The reducer at the end of a robot's wrist is open in front. Its output bearing, 68 mm across outside, lies flush in the case and would slide out. Please design the part that keeps it in and takes the heads of the screws that hold the reducer.

From the reducer's front face as datum: the case is 90 mm across and 34 mm long, with eight M4 clearance holes on an 80 mm circle. Behind it are threads 10 mm deep, of which at least 6 mm should be used. A tool flange, 63 mm across, turns in the middle and passes forward through your part. Its zero position is set with a 6 mm gauge pin at 32.5 mm radius, which is laid into a notch in the flange's edge and pushed back into your part.

Tilt on the bearing reaches 178 N m. Stock screw lengths, please; 400 sets a year.

A flat ring does the job. Its bore is 64 mm: 0.5 mm clear of the turning flange all round, and 2 mm over the edge of the bearing's outer ring. The outside matches the case at 90 mm.

The narrow lip has to press on a hard bearing ring, and the heads bear straight on the front face, so it is steel, C45, turned and parted from tube and then drilled and milled. The tilt adds at most 4 × 178 / (8 × 0.08) = 1.1 kN to a screw.

Thickness follows from stock screws. An M4 × 50 less 34 mm of case and 9 mm of ring leaves 7 mm in the thread.

The eight 4.5 mm holes keep 2.75 mm of metal to the outside. A 6 mm hole at 32.5 mm radius breaks into the bore and forms the ring's half of the zero notch. It goes right through, and is cut with an end mill: its centre lies only 0.5 mm inside the metal, and a drill would run off into the bore.

CAD program (FreeCAD, mm):

```python
"""Clamp ring."""

import math
import FreeCAD as App
import Part
from FreeCAD import Vector

CLEAR = {3: 3.4, 4: 4.5, 5: 5.5, 6: 6.6, 8: 9, 10: 11, 12: 13.5, 16: 18}
GAUGE = 6

J6_FLANGE = 90
# A circle of screws: its diameter, their number and thread, and the angle of the first.
CASE_SCREWS = (80, 8, 4, 22.5)
WRIST_STEPS = (109, 122, 148, 182, 191)
J6_GAUGE = 32.5
FLANGE_D = 63


def polar(radius, angle, centre=(0, 0)):
    return centre[0] + radius * math.cos(math.radians(angle)), centre[1] + radius * math.sin(math.radians(angle))


def broken(profile):
    """The corners (diameter, z) of a turned section as (radius, z); a third number chamfers that corner."""
    points, out = [Vector(p[0] / 2, p[1], 0) for p in profile], []
    for k, (corner, p) in enumerate(zip(profile, points)):
        if len(corner) > 2:
            for step in (-1, 1):
                way = points[(k + step) % len(points)] - p
                out.append(p + way * (corner[2] / way.Length))
        else:
            out.append(p)
    return [(p.x, p.y) for p in out]


def turned(profile):
    # Drawn on the -x side, so that the seam falls in the zero hole
    points = [Vector(-r, 0, z) for r, z in broken(profile)]
    face = Part.Face(Part.makePolygon(points + points[:1]))
    return face.revolve(Vector(0, 0, 0), Vector(0, 0, 1), 360)


CLAMP_THICK = WRIST_STEPS[4] - WRIST_STEPS[3]
CLAMP_RING = [(FLANGE_D + 1, 0, 0.4), (J6_FLANGE, 0, 0.4), (J6_FLANGE, CLAMP_THICK, 0.8), (FLANGE_D + 1, CLAMP_THICK, 0.4)]

# Screw holes
d, count, m, phase = CASE_SCREWS
cutters = []
for k in range(count):
    x, y = polar(d / 2, phase + 360 * k / count)
    cutters.append(Part.makeCylinder(CLEAR[m] / 2, CLAMP_THICK + 2, Vector(x, y, -1)))

# J6 zero
cutters.append(Part.makeCylinder(GAUGE / 2, CLAMP_THICK + 2, Vector(-J6_GAUGE, 0, -1)))

result = turned(CLAMP_RING).cut(cutters)
Part.show(result)
```
